- Body of a 440 g teaching robot; it joins drive, castor, head, tail, cells and deck. 100 a year, indoors.
- Datum: floor under the wheel axis; x forward, y left, z up.
- Two servos, shafts outward at x 0, z 36.5. Ears bear on planes y ±40.5; cases span x -30.3 to 10.1, are 20 high and reach 26.7 inward. Ear holes: x 14.7 and -34.9, z 31.5 and 41.5. Stall 0.34 N·m.
- Castor flange: top at z 17, M3 holes at x -72, y ±19.
- Battery holder, 94 x 57, lies on top at z 51, x -68 to 26.
- Deck's feet: x -50.6, y ±41, z 51; M3 screws lean 2° forward with the deck, enter 4.8 and are undone at each change of cells.
- Head: bears at x 29, M3 screws at y ±5.6, z 36; its floor, 65.2 wide, reaches in between the side walls to x 29.
- Tail: level with the top at x -92.5; prongs 2.2 wide at y ±16.5, M3 screw at x -86.6 clamps its tongue, 30 wide and 4 thick, which lies under the top as far as x -81.7.
- Optional 9 g servo at the rear, screws 28 apart.
- Snatched up by head and deck, or by the tail's tip 65 behind the rear edge: 13.5 N.

Everything hangs from one top plate, so the chassis is a tray open below: a 3.2 mm top and side walls of 3 mm, 2.8 where they slant, filament-printed in PLA with the top on the bed. Walls and pillars then rise without support.

The servo windows are open at the bottom edge, so each servo slides up into place with its lead on. All four ear holes are there on each side, with nut pockets behind. Two screws on a diagonal are enough: 340 N·mm over 50.5 mm is 7 N each.

The castor hangs on two 8.5 mm pillars, 34 mm long and braced to the walls. Their screws run the full length from the top and clamp the layers together.

The deck's screws come out often, so the lugs under its feet are 6.4 mm thick with 4 mm holes for brass inserts. A notch 9 mm wide in the front wall passes the servo plugs. A cross wall near the rear has the window and pilot holes for the 9 g servo.

The part in CadQuery (millimetres):

```python
"""Chassis."""

import math
import cadquery as cq

PLATE = 3.2  # the top: 16 layers
GAP = 0.2  # between printed faces that push together
M3_CLEAR, LEAD_IN = 3.4, 0.4
NUT_H = 2.4
NUT_TRAP = 5.7
INSERT_HOLE = 4
ON_BASE = (True, True, False)
WHEEL_R = 36.5
AXLE_Z = WHEEL_R
SERVO_L, SERVO_W, SERVO_AX = 40.4, 20, 10.1  # standard-size hobby servo
EAR_PITCH = (49.5, 10)
SERVO_MID = SERVO_AX - SERVO_L / 2
BELLY, TOP, WALL = 25, 51, 3
SIDE_Y, SEAM_X, SEAM_Y, FRONT_X, REAR_X, REAR_Y = 40.5, 33, 36, 29, -92.5, 22
CHASSIS_SIDE = [(SEAM_X, SEAM_Y), (20, SIDE_Y), (-40, SIDE_Y), (-59, 33.5), (REAR_X, REAR_Y)]
FRONT_WALL, POST_LUG_T = 2.6, 6.4
TOP_WINDOWS = [(-9, 38, 60, 10), (21.2, 10.4, 68, 3)]  # middle x, length, width, corner radius
CROSS_WALL_X, CROSS_WALL_T = -80, 2.4
MICRO_SERVO = (23.4, 12.6, 28, 1.8)  # bay for an optional 9 g servo: width, height, screw pitch, pilot
LEAD_NOTCH = (22.5, 9, 11)  # y, width and height of the way for the servos' leads and plugs through the front wall
HEAD_SCREW_Y, HEAD_SCREW_Z = 5.6, 36
EAR_SCREWS = [(SERVO_MID + EAR_PITCH[0] / 2, EAR_PITCH[1] / 2), (SERVO_MID - EAR_PITCH[0] / 2, -EAR_PITCH[1] / 2)]
CASTOR_X, CASTOR_H, CASTOR_HOLE_Y, PILLAR_D = -72, 17, 19, 8.5
PRONG_Y, PRONG_W, PRONG_L, TAIL_SCREW_X = 16.5, 2.2, 5, -86.6
HINGE_X, HINGE_Z = 33.5, 62.3
DECK_TILT = 2
DECK_TOP = 11
DECK = cq.Location(cq.Vector(HINGE_X, 0, HINGE_Z), cq.Vector(0, 1, 0), DECK_TILT)
POST, POST_R = (-83.7, 41), 7.8
POST_BLEND = [(-74, 39.5), (-78.5, 46), (-91.3, 41), (-91.5, 33), (-74, 35)]


def both_sides(half):
    """A whole outline from its left half."""
    return half + [(x, -y) for x, y in reversed(half)]


def side_plane(y):
    """Workplane with x forward and z up at that y; it extrudes toward the right."""
    return cq.Workplane("XZ", origin=(0, y, 0))


def nut_traps(plane, holes, depth):
    """Hexagonal pockets for nuts, each with a corner up."""
    r = NUT_TRAP / math.sqrt(3)
    corners = [(r * math.sin(math.radians(a)), r * math.cos(math.radians(a))) for a in range(0, 360, 60)]
    for x, y in holes:
        plane = plane.polyline([(x + dx, y + dy) for dx, dy in corners]).close()
    return plane.extrude(depth)


POST_AXES = [DECK * cq.Location(cq.Vector(POST[0], side * POST[1], DECK_TOP)) for side in (-1, 1)]
POST_L = (POST_AXES[0].toTuple()[0][2] - TOP) / math.cos(math.radians(DECK_TILT))
POST_FEET = [axis * cq.Location(cq.Vector(0, 0, -POST_L)) for axis in POST_AXES]

under = TOP - PLATE
inner = [(x, y - WALL) for x, y in CHASSIS_SIDE]
front_in = FRONT_X - FRONT_WALL

chassis = (
    cq.Workplane("XY", origin=(0, 0, BELLY))
    .polyline(both_sides(CHASSIS_SIDE))
    .close()
    .extrude(TOP - BELLY)
)
# the head's floor reaches in between the side walls
chassis = chassis.cut(
    cq.Workplane("XY", origin=(FRONT_X + 5, 0, BELLY)).box(10, 2 * (SEAM_Y - WALL), TOP - BELLY, centered=ON_BASE)
)
hollow = (
    cq.Workplane("XY", origin=(0, 0, BELLY))
    .polyline(both_sides(inner))
    .close()
    .extrude(under - BELLY)
    .cut(cq.Workplane("XY", origin=(front_in + 10, 0, BELLY)).box(20, 2 * SIDE_Y, TOP - BELLY, centered=ON_BASE))
    .cut(cq.Workplane("XY", origin=(CROSS_WALL_X, 0, BELLY)).box(CROSS_WALL_T, 2 * SIDE_Y, TOP - BELLY, centered=ON_BASE))
)
chassis = chassis.cut(hollow)
for x, length, width, corner in TOP_WINDOWS:
    chassis = chassis.cut(
        cq.Workplane("XY", origin=(x, 0, under))
        .box(length, width, PLATE, centered=ON_BASE)
        .edges("|Z")
        .fillet(corner)
    )

# lugs under the deck's posts, each with a hole for its threaded insert
for side, foot in zip((-1, 1), POST_FEET):
    foot_x, foot_y, _ = foot.toTuple()[0]
    shift = foot_x - POST[0]
    lug = cq.Workplane("XY", origin=(0, 0, TOP - POST_LUG_T))
    chassis = (
        chassis.union(lug.polyline([(x + shift, side * y) for x, y in POST_BLEND]).close().extrude(POST_LUG_T))
        .union(
            cq.Workplane("XY", origin=(0, 0, TOP - POST_LUG_T))
            .moveTo(foot_x, foot_y)
            .circle(POST_R)
            .extrude(POST_LUG_T)
        )
        .cut(cq.Workplane(cq.Plane(foot)).cylinder(2 * POST_LUG_T + 1, INSERT_HOLE / 2))
    )

# castor pillars, braced to the side walls
pillars = [(CASTOR_X, side * CASTOR_HOLE_Y) for side in (-1, 1)]
chassis = (
    chassis.union(
        cq.Workplane("XY", origin=(0, 0, CASTOR_H)).pushPoints(pillars).circle(PILLAR_D / 2).extrude(TOP - CASTOR_H)
    )
    .union(
        cq.Workplane("XY", origin=(0, 0, BELLY))
        .pushPoints([(x, y * 1.3) for x, y in pillars])
        .box(CROSS_WALL_T, 5, under - BELLY, centered=ON_BASE)
    )
    .copyWorkplane(cq.Workplane("XY", origin=(0, 0, TOP)))
    .pushPoints(pillars + [(TAIL_SCREW_X, 0)])
    .cskHole(M3_CLEAR, M3_CLEAR + 2 * LEAD_IN, 90)
)

# servo windows, open below, between pillars that trap the ear nuts
chassis = chassis.union(
    cq.Workplane("XY", origin=(SERVO_MID, 0, BELLY))
    .rarray(EAR_PITCH[0], 2 * (SIDE_Y - WALL - NUT_H / 2), 2, 2)
    .box(9.5, NUT_H + GAP, under - BELLY, centered=ON_BASE)
)
chassis = chassis.cut(
    cq.Workplane("XY", origin=(0, 0, BELLY))
    .pushPoints([(SERVO_MID, side * SIDE_Y) for side in (-1, 1)])
    .box(SERVO_L + 0.6, 14, AXLE_Z + SERVO_W / 2 + 0.3 - BELLY, centered=ON_BASE)
)
chassis = (
    chassis.edges("|Y")
    .filter(
        lambda e: abs(e.Center().z - BELLY) < 0.01 and abs(abs(e.Center().x - SERVO_MID) - SERVO_L / 2) < 0.5
    )
    .chamfer(2 * LEAD_IN)
)
ear_holes = [(x, AXLE_Z + up * z) for x, z in EAR_SCREWS for up in (-1, 1)]
for side in (-1, 1):
    chassis = chassis.cut(
        side_plane(side * SIDE_Y).pushPoints(ear_holes).circle(M3_CLEAR / 2).extrude(side * WALL)
    ).cut(nut_traps(side_plane(side * (SIDE_Y - WALL)), ear_holes, side * (NUT_H + GAP)))

# front wall: nut traps for the head's screws, and the servo leads' notch
head_holes = [(side * HEAD_SCREW_Y, HEAD_SCREW_Z) for side in (-1, 1)]
chassis = (
    chassis.union(
        cq.Workplane("XY", origin=(front_in - NUT_H / 2, 0, HEAD_SCREW_Z - 5)).box(
            NUT_H, 2 * HEAD_SCREW_Y + 10, TOP - HEAD_SCREW_Z + 5, centered=ON_BASE
        )
    )
    .cut(nut_traps(cq.Workplane("YZ", origin=(front_in, 0, 0)), head_holes, -NUT_H))
    .cut(
        cq.Workplane("YZ", origin=(front_in, 0, 0)).pushPoints(head_holes).circle(M3_CLEAR / 2).extrude(FRONT_WALL)
    )
    .cut(
        cq.Workplane("YZ", origin=(front_in, LEAD_NOTCH[0], BELLY))
        .rect(LEAD_NOTCH[1], 2 * LEAD_NOTCH[2])
        .extrude(FRONT_WALL)
        .edges("|X")
        .fillet(2)
    )
)

# rear: micro servo bay, and slots for the tail's prongs
width, height, pitch, pilot = MICRO_SERVO
chassis = chassis.cut(
    cq.Workplane("YZ", origin=(CROSS_WALL_X, 0, BELLY))
    .rect(width, 2 * height)
    .pushPoints([(side * pitch / 2, height / 2) for side in (-1, 1)])
    .circle(pilot / 2)
    .extrude(CROSS_WALL_T / 2, both=True)
)
chassis = chassis.cut(
    cq.Workplane("XY", origin=(0, 0, under))
    .pushPoints([(REAR_X, side * PRONG_Y) for side in (-1, 1)])
    .box(2 * (PRONG_L + GAP), PRONG_W + 2 * GAP, PLATE, centered=ON_BASE)
)

result = chassis
```
